An airplane without a rudder relies on two upright fins to keep it straight. They stand on a foam wing of 350 cm² and 262 mm span. 100,000 are needed a year.

Measured from the front end of the fin's slot, at the wing's top:
- The slot is 37 mm long and 3.8 mm wide, through a wing 4 mm thick.
- The wing's surface is level to 34 mm aft, then rises at 8° to its rear edge at 58.5 mm.
- Along the slot the wing is also creased, and rises outward from there at 9°. This closes the slot to 3.5 mm at the top and opens it to 4.1 mm at the underside. The slot's last 5 mm have no inner wall.
- The airplane balances 82 mm ahead.
- The fin may stand 60 mm high and reach 80 mm aft.

The fin must go in by hand, stay upright, weigh next to nothing and spring back after a tumble. Both sides of the airplane should take the same piece.

Foam 4 mm thick is held by a 3.8 mm slot without any clip, so the fin is cut flat from expanded polypropylene sheet on a steel-rule die. It weighs about 0.2 g and recovers from knocks. Being flat, it fits either side.

Each fin has about 23 cm² above the wing, centred some 116 mm behind the balance point. Two of them give 2 x 23 x 11.6 / (350 x 26.2) = 0.058 as a tail volume, which is ample for a slow airplane. Sweeping the fin back gains that lever, and it stands 51.5 mm high.

The tab fills the slot and ends flush with the wing's underside. Ahead of it, 12 mm of the foot rests on the wing's top; behind it the heel slopes at 8° and sits on the raised surface. Together they hold the fin upright and at its depth. The slot grips the tab hardest at the top, where the wing's crease narrows it, and the outer edges of foot and heel sink about 0.3 mm into the rising foam, which gives that much. The tip is rounded to 12 mm, so that no sharp corner tears.

CAD program (FreeCAD, mm):

```python
"""Fin. Cut flat, x aft and y up from the foot of its leading edge, which lies on the wing's top 12 mm ahead of the slot.

Stations below run aft from the airplane's nose tip, heights from a line 2 mm above the wing's top.
The sloping heel rests on the wing's raised rear."""

import math
import FreeCAD as App
import Part
from FreeCAD import Vector

FOAM_T = 4
WING_TOP = -2
FLAP_Y, FLAP_ANGLE = 222, 8  # where the wing's surface begins to rise toward its rear edge, and how steeply
TAB_FRONT = 188
TAB_REAR = 225
FIN_FRONT, FIN_REAR = 176, 246
FIN_EDGE = [(211, 34.5, 180), (254, 61, 12)]  # station, height, radius


def rounded_outline(corners):
    """A flat outline through corners (x, y) or (x, y, radius)."""
    points = [Vector(c[0], c[1], 0) for c in corners]
    edges = []
    bends = []
    for i, corner in enumerate(corners):
        p = points[i]
        if len(corner) > 2 and corner[2]:
            radius = corner[2]
            back = (points[i - 1] - p).normalize()
            ahead = (points[(i + 1) % len(points)] - p).normalize()
            half = back.getAngle(ahead) / 2
            reach = radius / math.tan(half)
            middle = p + (back + ahead).normalize() * (radius / math.sin(half) - radius)
            bends.append((p + back * reach, middle, p + ahead * reach))
        else:
            bends.append((p,))
    for i, bend in enumerate(bends):
        edges.append(Part.LineSegment(bends[i - 1][-1], bend[0]).toShape())
        if len(bend) == 3:
            edges.append(Part.Arc(*bend).toShape())
    return Part.Face(Part.Wire(edges))


FIN_OUTLINE = [(station - FIN_FRONT, z - WING_TOP, *radius) for station, z, *radius in [
    (FIN_FRONT, WING_TOP), (TAB_FRONT, WING_TOP), (TAB_FRONT, WING_TOP - FOAM_T), (TAB_REAR, WING_TOP - FOAM_T), (TAB_REAR, WING_TOP + (TAB_REAR - FLAP_Y) * math.tan(math.radians(FLAP_ANGLE))),
    (FIN_REAR, WING_TOP + (FIN_REAR - FLAP_Y) * math.tan(math.radians(FLAP_ANGLE))), *reversed(FIN_EDGE)]]

fin = rounded_outline(FIN_OUTLINE).extrude(Vector(0, 0, FOAM_T))

result = fin
Part.show(result)
```
